Design the upper half of a drone's motor pod: it carries the motor and clamps the arm. Datum: rotor axis crossing tube axis, z up, arm toward -x.
- Arm tube: 35 mm, ending at x -48; a 5.1 mm hole in its top at x -78 must set the rotor upright.
- Lower half: 90 mm cup, meeting yours at z 0 with a 1.2 mm gasket gap; M4 threads at x -94 and -62, y ±24; M3 screws come up at radius 38.5, at 0, 125 and 235 degrees.
- Bearings: two 6001 (28 x 8), undersides at z 5 and 24, the upper one sliding on a 1.2 mm wave washer.
- Stator: bore 54, from z 16.5 to 36.5, coils down to z 14.
- Spinning ring: 89 outside, from z 16 up. Inside it the rotor's hub comes down to z 32.8, round the 12 mm shaft.
- Three motor leads with 5.5 mm plugs go down into the cup. Two 4.5 mm power leads and a 3 mm signal lead come into it through the arm tube.

Thrust is 150 N, torque 6 N m. Spray and rain get in from above. 12,000 a year.

Heat, bearing seats and 12,000 a year point to a die casting in A380 aluminium, machined only where it must be true.

A 35 mm tower holds both bearings. Their seats are turned in one chucking, so they share an axis: 27.99 mm below, for a press fit, and 28.01 mm above, so that the wave washer can push the upper ring. Round the tower a carrier, milled to 54 mm, takes the stator up to z 31; six ribs tie it to the tower.

The deck is 2.2 mm thick, thinned to 1.5 mm round three 6 mm holes, which pass the plugs and then take grommets. The rim stops at z 14, 2 mm under the spinning ring, and two slots through it let water out. Alone, they wouldn't drain the six pockets between tower, carrier and ribs: with the stator on, water would stand there 21 mm deep, up to the upper bearing. So each pocket has a slot through the carrier's wall, midway between the ribs, from its top down to the deck. It is 3 mm wide at the deck and, for the die's draft, 4.4 mm at the top. Its lowest 5.5 mm stay open under the stator, and the water runs out there to the rim's slots.

The half saddle has a cast peg, 5 mm across and 1.8 mm high, for the tube's hole. Four lugs take the M4 clamp screws, and three bosses are tapped M3.

The model, in FreeCAD:

```python
"""Pod top."""

import math

import FreeCAD as App
import Part
from FreeCAD import Vector

ARMS = [0, 60, 120, 180, 240, 300]
FOLD_R = 383
ROTOR_R = 824
DRAFT = 1
DIE_DRAFT = 2
SIDES = (1, -1)
OUTER_D = 35
OUTER_L = 380
OUTER_FROM = 13  # where the tube starts, beyond the hinge on which the arm folds
POD_D = 90
POD_WALL = 2.6
POD_TOP = 14
POD_GAP = 0.6
POD_DECK = 11
POD_FLOOR = 2.2
POD_THREAD = 8
SADDLE_FROM, SADDLE_D = -104, 40
TUBE_END = FOLD_R + OUTER_FROM + OUTER_L - ROTOR_R
CLAMP_SCREWS = [(x, s * 24) for x in (-94, -62) for s in SIDES]
CLAMP_TOP = 7
POD_PEG_X = -78
POD_PEG = (5, 1.8)
POD_SCREWS = [(38.5 * math.cos(math.radians(a)), 38.5 * math.sin(math.radians(a))) for a in (0, 125, 235)]
PHASE_R, PHASE_ANGLES, PHASE_HOLE, PHASE_PANEL = 35, (50, 70, 90), 6, 1.5
POD_DRAINS = (145, 215)  # let water out from under the motor
BEARING_D = 28
BEARING_W = 8
BEARING_SEATS = (BEARING_D - 0.01, BEARING_D + 0.01)
BEARING_Z = (5, 24)
TOWER_D, TOWER_BORE, SEAT_LEAD = 35, 24.5, 0.5
STATOR_BORE = 54
STATOR_Z = 16.5
CARRIER_TOP = 31
WAVE_H = 1.2


def lean(depth, angle):
    return abs(depth) * math.tan(math.radians(angle))


def swung(x, y, angle):
    c, s = math.cos(math.radians(angle)), math.sin(math.radians(angle))
    return x * c - y * s, x * s + y * c


PHASE_HOLES = [swung(PHASE_R, 0, a) for a in PHASE_ANGLES]


def rectangle(x0, x1, y0, y1, z, radius=0):
    """A closed wire at height z, its corners rounded by the radius."""
    def at(x, y):
        return Vector(x, y, z)

    if not radius:
        return Part.makePolygon([at(x0, y0), at(x1, y0), at(x1, y1), at(x0, y1), at(x0, y0)])
    r, k = radius, radius * (1 - math.sqrt(0.5))
    curves = [
        Part.LineSegment(at(x0 + r, y0), at(x1 - r, y0)),
        Part.Arc(at(x1 - r, y0), at(x1 - k, y0 + k), at(x1, y0 + r)),
        Part.LineSegment(at(x1, y0 + r), at(x1, y1 - r)),
        Part.Arc(at(x1, y1 - r), at(x1 - k, y1 - k), at(x1 - r, y1)),
        Part.LineSegment(at(x1 - r, y1), at(x0 + r, y1)),
        Part.Arc(at(x0 + r, y1), at(x0 + k, y1 - k), at(x0, y1 - r)),
        Part.LineSegment(at(x0, y1 - r), at(x0, y0 + r)),
        Part.Arc(at(x0, y0 + r), at(x0 + k, y0 + k), at(x0 + r, y0)),
    ]
    return Part.Wire([c.toShape() for c in curves])


def prism(x0, x1, y0, y1, z0, z1, draft, radius=0, angle=0):
    """A rectangle extruded from z0 to z1, narrowing by the draft, then turned about Z."""
    d = lean(z1 - z0, draft)
    foot = rectangle(x0, x1, y0, y1, z0, radius)
    head = rectangle(x0 + d, x1 - d, y0 + d, y1 - d, z1, radius - d if radius else 0)
    return Part.makeLoft([foot, head], True, True).rotated(Vector(0, 0, 0), Vector(0, 0, 1), angle)


def peg(z0, z1, d, draft=0, x=0, y=0):
    """A boss or hole of diameter d at z0, narrowing toward z1 by the draft."""
    foot, way = Vector(x, y, z0), Vector(0, 0, z1 - z0)
    if draft:
        return Part.makeCone(d / 2, d / 2 - lean(z1 - z0, draft), abs(z1 - z0), foot, way)
    return Part.makeCylinder(d / 2, abs(z1 - z0), foot, way)


def pegs(places, z0, z1, d, draft=0):
    return [peg(z0, z1, d, draft, x, y) for x, y in places]


def drilled(places, z0, z1, d):
    """Blind holes that end in the drill's point."""
    tips = [Part.makeCone(d / 2, 0, lean(d / 2, 31), Vector(x, y, z1), Vector(0, 0, z1 - z0)) for x, y in places]
    return pegs(places, z0, z1, d) + tips


def tapped(places, z0, z1, d, pitch):
    """Blind threads to z1, their core holes three pitches deeper."""
    return drilled(places, z0, z1 + math.copysign(3 * pitch, z1 - z0), d - pitch) + pegs(places, z0, z1, d)


def cut_all(shape, tools):
    for tool in tools:
        shape = shape.cut(tool)
    return shape


def pod_shell(height, floor, lug):
    """What both pod halves have: a cup, half of the tube clamp, and the way for the leads between them."""
    along = Vector(1, 0, 0)
    shell = Part.makeCylinder(SADDLE_D / 2, -POD_D / 2 + 6 - SADDLE_FROM, Vector(SADDLE_FROM, 0, 0), along)
    shell = shell.common(prism(SADDLE_FROM + 0.1, 0, -30, 30, POD_GAP, 30, DIE_DRAFT))
    shell = shell.cut(peg(30, height, POD_D + 1.6, DIE_DRAFT))  # room for the bell
    added = [
        peg(POD_GAP, height, POD_D, DIE_DRAFT),
        prism(POD_D / 2 - 2, POD_D / 2 + 0.1, -7, 7, POD_GAP, 3.4, DRAFT),  # land for the gate
    ]
    for x, y in CLAMP_SCREWS:
        y0, y1 = sorted((y * 0.5, y + math.copysign(5.5, y)))
        added.append(prism(x - 5.5, x + 5.5, y0, y1, POD_GAP, lug, DIE_DRAFT, 4))
    shell = shell.multiFuse(added).removeSplitter()
    shell = shell.cut(peg(POD_GAP, floor, POD_D - 2 * POD_WALL, DIE_DRAFT))
    shell = shell.cut(Part.makeCylinder(OUTER_D / 2, TUBE_END - SADDLE_FROM + 1, Vector(SADDLE_FROM - 1, 0, 0), along))
    shell = shell.fuse(peg(OUTER_D / 2 + 0.1, OUTER_D / 2 - POD_PEG[1], POD_PEG[0], DIE_DRAFT, POD_PEG_X))
    shell = shell.cut(prism(TUBE_END - 1, -POD_D / 2 + 8, -13, 13, POD_GAP, 8.5, 3))
    return shell.removeSplitter()


def pod_bosses(d, z0, z1, draft):
    """Round the pod screws, each tied to the wall."""
    bosses = []
    for x, y in POD_SCREWS:
        r, end = math.hypot(x, y), POD_D / 2 - 1.5
        wires = []
        for z, h in ((z0, d / 2), (z1, d / 2 - lean(z1 - z0, draft))):
            a, b = Vector(r, h, z), Vector(r, -h, z)
            c, e = Vector(end, -h, z), Vector(end, h, z)
            curves = [
                Part.Arc(a, Vector(r - h, 0, z), b),
                Part.LineSegment(b, c),
                Part.LineSegment(c, e),
                Part.LineSegment(e, a),
            ]
            wires.append(Part.Wire([curve.toShape() for curve in curves]))
        boss = Part.makeLoft(wires, True, True)
        bosses.append(boss.rotated(Vector(0, 0, 0), Vector(0, 0, 1), math.degrees(math.atan2(y, x))))
    return bosses


def phase_pocket(z0, z1):
    """A slot along the arc of the phase holes."""
    first, middle, last = PHASE_ANGLES
    w = (PHASE_HOLE + 4.6) / 2

    def at(x, y, angle):
        return Vector(*swung(x, y, angle), z0)

    inner, outer = PHASE_R - w, PHASE_R + w
    arcs = [
        Part.Arc(at(outer, 0, first), at(outer, 0, middle), at(outer, 0, last)),
        Part.Arc(at(outer, 0, last), at(PHASE_R, w, last), at(inner, 0, last)),
        Part.Arc(at(inner, 0, last), at(inner, 0, middle), at(inner, 0, first)),
        Part.Arc(at(inner, 0, first), at(PHASE_R, -w, first), at(outer, 0, first)),
    ]
    return Part.Face(Part.Wire([a.toShape() for a in arcs])).extrude(Vector(0, 0, z1 - z0))


def make_pod_top():
    low, high = BEARING_Z
    under = POD_DECK - POD_FLOOR
    pod = pod_shell(POD_TOP, under, CLAMP_TOP)
    pod = pod.cut(peg(POD_TOP, POD_DECK, POD_D - 2 * POD_WALL - 2, 5))

    added = pod_bosses(9, under, POD_GAP, DIE_DRAFT)
    added += pegs(POD_SCREWS, POD_DECK, POD_DECK + 2.5, 7, 10)
    added += [
        peg(POD_DECK, STATOR_Z, STATOR_BORE + 3.4, DIE_DRAFT),
        peg(STATOR_Z, CARRIER_TOP - SEAT_LEAD, STATOR_BORE),
        peg(CARRIER_TOP - SEAT_LEAD, CARRIER_TOP, STATOR_BORE, 45),
    ]
    pod = pod.multiFuse(added).removeSplitter()
    pod = pod.cut(peg(CARRIER_TOP, POD_DECK, STATOR_BORE - 4, DIE_DRAFT))

    added = [
        prism(TOWER_D / 2 - 2, STATOR_BORE / 2 - 1.5, -1.4, 1.4, POD_DECK, CARRIER_TOP - 4, 1.5, angle=angle)
        for angle in ARMS
    ]
    added += [
        peg(POD_DECK, high + BEARING_W, TOWER_D, 1.5),
        peg(under, low, TOWER_D, DIE_DRAFT),
    ]
    pod = pod.multiFuse(added).removeSplitter()

    tools = [
        peg(low, low + BEARING_W, BEARING_SEATS[0]),
        peg(high + BEARING_W, high - WAVE_H, BEARING_SEATS[1]),
        peg(high + 1, low, TOWER_BORE + 0.6, DIE_DRAFT),
        phase_pocket(under, POD_DECK - PHASE_PANEL),  # thins the deck for the grommets
    ]
    tools += pegs(PHASE_HOLES, POD_DECK - PHASE_PANEL, POD_DECK, PHASE_HOLE, -4)
    for angle in POD_DRAINS:
        tools.append(prism(POD_D / 2 - 8, POD_D / 2 + 1, -2, 2, POD_TOP, POD_DECK, 3, angle=angle))
    for angle in ARMS:  # slots midway between the ribs drain the carrier's pockets under the stator
        tools.append(prism(STATOR_BORE / 2 - 4, STATOR_BORE / 2 + 3, -2.2, 2.2, CARRIER_TOP, POD_DECK, DIE_DRAFT, angle=angle + 30))
    tools += pegs(CLAMP_SCREWS, CLAMP_TOP, 0, 4.9, DIE_DRAFT)
    tools += tapped(POD_SCREWS, POD_GAP, POD_THREAD, 3, 0.5)
    for mouth, inward in ((low, 1), (high + BEARING_W, -1)):
        tools.append(peg(mouth, mouth + inward * SEAT_LEAD, BEARING_D + 2 * SEAT_LEAD, 45))
    return cut_all(pod, tools).removeSplitter()


result = make_pod_top()
Part.show(result)
```
